A gear motor turns a wet mop roller from inside, and this piece couples the two. The owner pulls the roller off along the axis for washing and pushes it back on by hand.

From the motor's face: two screw heads at 8.5 mm radius stand 4.4 mm high; the shaft is 4 mm with a flat that leaves 3.5 mm, and ends at 12 mm. The roller's ABS socket opens at 6.3 mm and has its floor at 12.9 mm. It is a round hole of 8.5 mm with three slots, 3.1 mm wide, out to 8.3 mm radius; it narrows by 0.6 degrees a side toward the floor. A fixed tube round the motor guides the roller's 31 mm bore; it tapers from 30.7 to 29.2 mm, so the socket can reach the shaft up to 1.1 mm off its axis.

Peak torque is 0.9 N m at a stall. The piece sits in dirty water and cleaning agent. 300,000 a year.

The shaft's flat is the hard spot. It is 2.65 mm wide and grips over 7.4 mm. Only half of it presses, with the pressure rising to the edge: 3 x 900 / (1.32² x 7.4) = 210 MPa. No moulded plastic holds that, and plain steel would rust, so the dog is stainless, pressed from powder and sintered. The section is constant along the axis up to the lead-in, which the punch forms, so the dog suits the press and needs no machining. The bore has 0.04 mm of play for retaining compound, which shares the torque.

Three vanes, 2.8 mm wide and out to 8 mm radius, stand on an 8.2 mm hub. They leave 0.15 mm a side at the socket's mouth, so the roller slides freely once it is in line. A square end would take up no more than that, and would catch on a socket that comes up to 1.1 mm off the axis. So the end toward the roller has a lead-in of 1 mm at 45 degrees round hub and vanes. The punch forms it, and leaves a flat of 0.1 mm at its foot, for otherwise the punch would have a knife edge that chips; tumbling then rounds the flat, so that the socket does not catch on it. With the 0.15 mm of room this takes up 1 + 0.1 + 0.15 = 1.25 mm. The dog is 8 mm long and starts at 4.6 mm, just clear of the screw heads, which puts 6.3 mm of it into the socket. Each vane then pushes with about 49 N. The slots narrow and the vanes do not, so they bear mostly toward the socket's floor, just behind the lead-in: over some 2 mm of depth and 3.5 mm of height that is 49 / (2 x 3.5) = 7 MPa, and about 14 MPa at the edge. ABS yields at about 40 MPa, so it holds.

CAD program (build123d, mm):

```python
"""Roller dog. Sintered, for the flat of the motor's shaft bears 210 MPa at a stall; its three vanes drive the roller. z = 0 is its end toward the motor, 4.6 mm from the motor's face; +z points away from the motor."""

from build123d import *

DRAFT = 0.6
BONDED = 0.04  # play of the sintered hub, which the shaft's flat drives and retaining compound keeps on
LEAD_IN, FLAT = 1, 0.1  # at the end toward the roller, at 45 degrees; the flat at its foot spares the punch a knife edge, and is rounded by tumbling


def rect(x0, x1, y0, y1, r=0):
    with BuildSketch() as sketch:
        with Locations(((x0 + x1) / 2, (y0 + y1) / 2)):
            RectangleRounded(abs(x1 - x0), abs(y1 - y0), r) if r else Rectangle(abs(x1 - x0), abs(y1 - y0))
    return sketch.sketch


def disc(d, *centres):
    with BuildSketch() as sketch:
        with Locations(*(centres or [(0, 0)])):
            Circle(d / 2)
    return sketch.sketch


def flatted(d, across, play=-0.04):
    """The bore of a hub on a shaft with a flat."""
    return disc(d + play) & rect(-d, across - d / 2 + play / 2, -d, d)


def drawn(sketch, start, end, along="z", draft=DRAFT):
    """Extrudes with draft: true to size at start, and narrowing toward end."""
    plane, way = {"x": (Plane.YZ, 1), "y": (Plane.XZ, -1), "z": (Plane.XY, 1)}[along]
    solids = []
    for face in sketch.faces():
        solid = Solid.extrude(face, (0, 0, way * (end - start)))
        if draft:
            sides = [f for f in solid.faces() if abs(f.normal_at().Z) < 0.5]
            solid = solid.draft(sides, Plane((0, 0, 0), z_dir=(0, 0, way * (end - start))), draft)
        solids.append(plane.offset(way * start).location * solid)
    return Part(solids)


def pad(sketch, root, tip, along="z", draft=DRAFT):
    add(drawn(sketch, root, tip, along, draft))


def pocket(sketch, mouth, floor, along="z", draft=DRAFT):
    add(drawn(sketch, mouth, floor, along, draft), mode=Mode.SUBTRACT)


with BuildPart() as dog:
    pad(disc(8.2), 0, 8 - LEAD_IN, draft=0)
    pad(disc(8.2 - 2 * FLAT), 8 - LEAD_IN, 8, draft=45)
    with PolarLocations(0, 3):
        pad(rect(3, 8, -1.4, 1.4, 0.5), 0, 8 - LEAD_IN, draft=0)
        ends = [Pos(0, 0, z) * rect(2.5, 8 - inset, inset - 1.4, 1.4 - inset, r) for z, inset, r in ((8 - LEAD_IN, FLAT, 0.4), (8, FLAT + LEAD_IN, 0.1))]
        add(Solid.make_loft([end.face().outer_wire() for end in ends], ruled=True))  # the vane's lead-in
    pocket(flatted(4, 3.5, BONDED), 0, 8, draft=0)

result = dog.part
```
